A 3 mm relief ball closes a 2 mm hole, and this piece carries the force of a coil spring to it inside a 7 mm bore. Measured from the hole's rim, the bore's floor lies at 19.0 mm, or 18.2 to 19.8 mm with other adjusting shims. The spring has 0.9 mm wire and an outside diameter of 6 mm, stands on the floor, must be 14.15 mm long to give its 28 N, and is solid at 9.9 mm; the ball needs at least 0.1 mm of lift with every shim, oil must flow past, and 60,000 sets are built a year.

One headed piece of C10C wire does three jobs: it centres the ball, carries the spring and limits the lift.

A 120° cup, 1 mm deep, holds the ball. The head is 6.4 mm across, so oil passes through a 0.3 mm gap all round, and 3 mm thick, which leaves the spring its 14.15 mm.

The 3.8 mm stem runs inside the spring's 4.2 mm bore and keeps it straight. At 15.55 mm overall, the piece meets the floor after 1.6 mm of lift, or 0.8 mm with the thinnest shim. The spring is then 12.55 mm long, well short of solid.

The head takes about 8.2 mm of wire, 2.2 diameters, which one blow can upset. There is no undercut.

The part in OpenSCAD (millimetres):

```openscad
// Ball guide. The solid's origin is the centre of the cup's mouth, 1.85 mm from the hole's rim when the ball is shut; z runs toward the bore's floor.
// SPOOL_TAIL, SPOOL_FLOOR and the names in _Y are places along the bore, counted the same way from a point 3 mm short of its floor.

$fn = 96;

SPOOL_TAIL = -24.5;
SPOOL_FLOOR = 3;
SEAT_L = 9.5;
SEAT_HOLE = 2;
SHIM_T = 1;
SHIM_THINNEST = 0.2;
SEAT_Y = SPOOL_TAIL - SHIM_T;
BALL_D = 3;
LEAST_LIFT = 0.8;
GUIDE_D = 6.4;
GUIDE_HEAD = 3;
GUIDE_STEM = 3.8;
CUP_DEEP = 1;
LIFT = LEAST_LIFT + SHIM_T - SHIM_THINNEST;  // the ball can lift with every shim; the pilot flow needs 0.08
BALL_Y = SEAT_Y + SEAT_L + sqrt(pow(BALL_D, 2) - pow(SEAT_HOLE, 2)) / 2;
GUIDE_Y = BALL_Y + BALL_D / sqrt(3) - CUP_DEEP;
GUIDE_L = SPOOL_FLOOR - LIFT - GUIDE_Y;

GUIDE = [
    [0, CUP_DEEP],
    [CUP_DEEP * sqrt(3), 0],
    [GUIDE_D / 2 - 0.3, 0],
    [GUIDE_D / 2, 0.3],
    [GUIDE_D / 2, GUIDE_HEAD],
    [GUIDE_STEM / 2, GUIDE_HEAD],
    [GUIDE_STEM / 2, GUIDE_L],
    [0, GUIDE_L]
];

rotate_extrude()
    polygon(GUIDE);
```
